- Near a robot's elbow a 34 mm cable bundle runs over an open pocket full of screw heads. This part gives it a floor there and carries the saddle that holds it.
- Four cast posts with M6 threads, 14 mm deep, all at one height: 96 mm apart along the arm, 52 mm across.
- The saddle's foot is 2 mm thick and shares the two posts nearest the elbow.
- The pocket's end wall is 16 mm beyond the other two posts, where the pocket is 84 mm wide; it widens toward the elbow.
- Load: the bundle's weight and a fitter's push of 200 N.
- 300 a year.

All four posts end at one height, so a flat plate does the job without a bend. It is laser-cut from 6 mm mild steel, deburred and painted.

At 117 × 70 mm it reaches past the posts on every side and stays 7 mm clear of the pocket's end wall. The corners are rounded 8 mm, since cables lie beside them.

Four 6.6 mm holes match the posts. Two screws hold the plate alone. The other two pass through saddle and plate together, so the saddle needs no threads of its own; an M6 × 16 still has 8 mm in the post. A push of 200 N midway between the posts bends the plate with 4.8 N m, about 11 MPa.

CAD program (OpenSCAD, mm):

```openscad
/*
Elbow harness plate.

X runs along the arm from the shoulder's axis, with the elbow's at 780 and the pocket's end wall at 678.
Y = 0 is midway between the posts, and Z = 0 lies on their tops.
*/

$fn = 96;

eps = 0.01;

CLEAR_M6 = 6.6;

POST_Y = 26;
ELBOW_POSTS = [694, 790];

HARNESS_PLATE = 6;


module oblong(x0, y0, x1, y1, r) {
    translate([x0 + r, y0 + r])
        offset(r = r)
            square([x1 - x0 - 2 * r, y1 - y0 - 2 * r]);
}


module elbow_plate() {
    difference() {
        linear_extrude(HARNESS_PLATE)
            oblong(685, -35, 802, 35, 8);

        for (x = ELBOW_POSTS, y = [-POST_Y, POST_Y])
            translate([x, y, -eps])
                cylinder(d = CLEAR_M6, h = HARNESS_PLATE + 2 * eps);
    }
}


elbow_plate();
```
